- The middle one of three nested wheels at the root of a robot's forearm. It turns a long drive tube.
- Datum: the rear face of its teeth, with distances running forward.
- Pinion: 17 teeth, module 2, 20°, unshifted, 92 mm away, from −1 to 15 mm.
- The inner wheel's bearing, 80 × 96 × 8 mm, sits in this wheel from 0 to 8 mm. It is put in over a finished shaft.
- This wheel in turn carries the inner ring of a bearing 100 × 116 × 8 mm, from 28 to 36 mm. The outer wheel begins at 28 mm.
- Drive tube: 80 mm outside, 2 mm wall, leading forward from 14 mm.
- Torque: 115 N m peak, reversing, at up to 91 rpm.
- In grease. 300 a year.

With 92 mm between axes and 17 teeth on the pinion, this wheel has 75 teeth. I make it from 16MnCr5 like any hard-worked gear: turned, hobbed and case-hardened, with the bearing seats ground last so that they run true.

The rest is a sleeve that holds two bearings and a tube within 36 mm. The rear pocket is 96.03 mm, so the outer ring slides in and is bonded, and no press force crosses its balls. The front seat is 100.03 mm, because that inner ring can be pressed on at the bench. A 104 mm shoulder stops it.

Between the two, a 76 mm lip gives the tube a stop, and the tube sits 22 mm deep in an 80.1 mm socket. Three 5 mm pins lock it. At 115 N m each takes 115 / 0.040 / 3 = 0.96 kN, or 49 MPa in shear. They lie 21 mm from the datum, in the bare hub between these teeth and the outer wheel, where a drill can reach.

The part in CadQuery (millimetres):

```python
"""Bend wheel. z runs forward from the elbow's axis, so the datum, the rear face of the teeth, is at z = 208."""

import math
import cadquery as cq

EDGE = 0.5  # lead-in on turned edges and bored seats
TIGHT = 0.03
BOND = 0.03  # the play of an outer ring that slides home over a finished shaft and is set in retaining compound
BACKLASH = 0.12
MIDDLE_RING = 80
LARGE_RING = 100
RING_WIDTH = 8
WHEELS = {"roll": (2, 102, 0, 236, 252), "bend": (2, 75, 0, 208, 222)}  # module, teeth, shift, start, end
TUBES = {"bend": (80, 222, 229)}  # diameter, rear end, cross pins
TUBE_WALL = 2
PIN_CLOCK = (0, 120, 240)  # the radial pins of each wheel


def polar(radius, angle):
    return radius * math.cos(math.radians(angle)), radius * math.sin(math.radians(angle))


def tip_diameter(module, teeth, shift):
    return module * (teeth + 2 + 2 * shift)


def tooth_gaps(module, teeth, shift, start, end):
    """What the hob takes from a blank: 20 degree involute teeth, one of them on +x."""
    pressure = math.radians(20)
    pitch_r = module * teeth / 2
    base, tip, root = pitch_r * math.cos(pressure), tip_diameter(module, teeth, shift) / 2 + 0.1, pitch_r - module * (1.25 - shift)
    involute = lambda angle: math.degrees(math.tan(angle) - angle)
    thick = module * (math.pi / 2 + 2 * shift * math.tan(pressure)) - BACKLASH
    half = lambda r: math.degrees(thick / 2 / pitch_r) + involute(pressure) - involute(math.acos(base / r))
    middle = (root + tip) / 2
    outline = cq.Workplane("XY", origin=(0, 0, start)).moveTo(*polar(root, -half(root)))
    for k in range(teeth):
        here, following = 360 * k / teeth, 360 * (k + 1) / teeth
        outline = (
            outline.threePointArc(polar(middle, here - half(middle)), polar(tip, here - half(tip)))
            .lineTo(*polar(tip, here + half(tip)))
            .threePointArc(polar(middle, here + half(middle)), polar(root, here + half(root)))
            .lineTo(*polar(root, following - half(root)))
        )
    return outline.close().circle(tip + 2).extrude(end - start)


name = "bend"
module, teeth, shift, start, end = WHEELS[name]
d, rear, pins = TUBES[name]
w = RING_WIDTH
seat = WHEELS["roll"][3]
front = seat + w

# radii of the turned steps
tip = tip_diameter(module, teeth, shift) / 2
hub = (LARGE_RING + 4) / 2
ring_seat = (LARGE_RING + TIGHT) / 2
socket = (d + 0.1) / 2
lip = d / 2 - TUBE_WALL
relief = (MIDDLE_RING + 12) / 2
bore = (MIDDLE_RING + 2 * w + BOND) / 2
shoulder = start + w

# the half section, with its square outer corners broken
wheel = (
    cq.Workplane("XZ")
    .polyline([
        (tip - EDGE, start), (tip, start + EDGE),
        (tip, end - EDGE), (tip - EDGE, end),
        (hub, end),
        (hub, seat - EDGE), (hub - EDGE, seat),
        (ring_seat, seat),
        (ring_seat, front - EDGE), (ring_seat - EDGE, front),
        (socket + EDGE, front), (socket, front - EDGE),
        (socket, rear),
        (lip + EDGE, rear), (lip, rear - EDGE),
        (lip, shoulder + 2 + EDGE), (lip + EDGE, shoulder + 2),
        (relief, shoulder + 2),
        (relief, shoulder + EDGE), (relief + EDGE, shoulder),
        (bore, shoulder),
        (bore, start + EDGE), (bore + EDGE, start),
    ])
    .close()
    .revolve(360, (0, 0, 0), (0, 1, 0))
)

wheel = wheel.cut(tooth_gaps(module, teeth, shift, start, end))

# reamed holes for the cross pins, through one wall each
pin_hole = cq.Workplane("YZ", origin=(d / 2 - 0.3, 0, pins)).circle(5 / 2).extrude(hub + 1 - (d / 2 - 0.3))
for angle in PIN_CLOCK:
    wheel = wheel.cut(pin_hole.rotate((0, 0, 0), (0, 0, 1), angle))

result = wheel
```
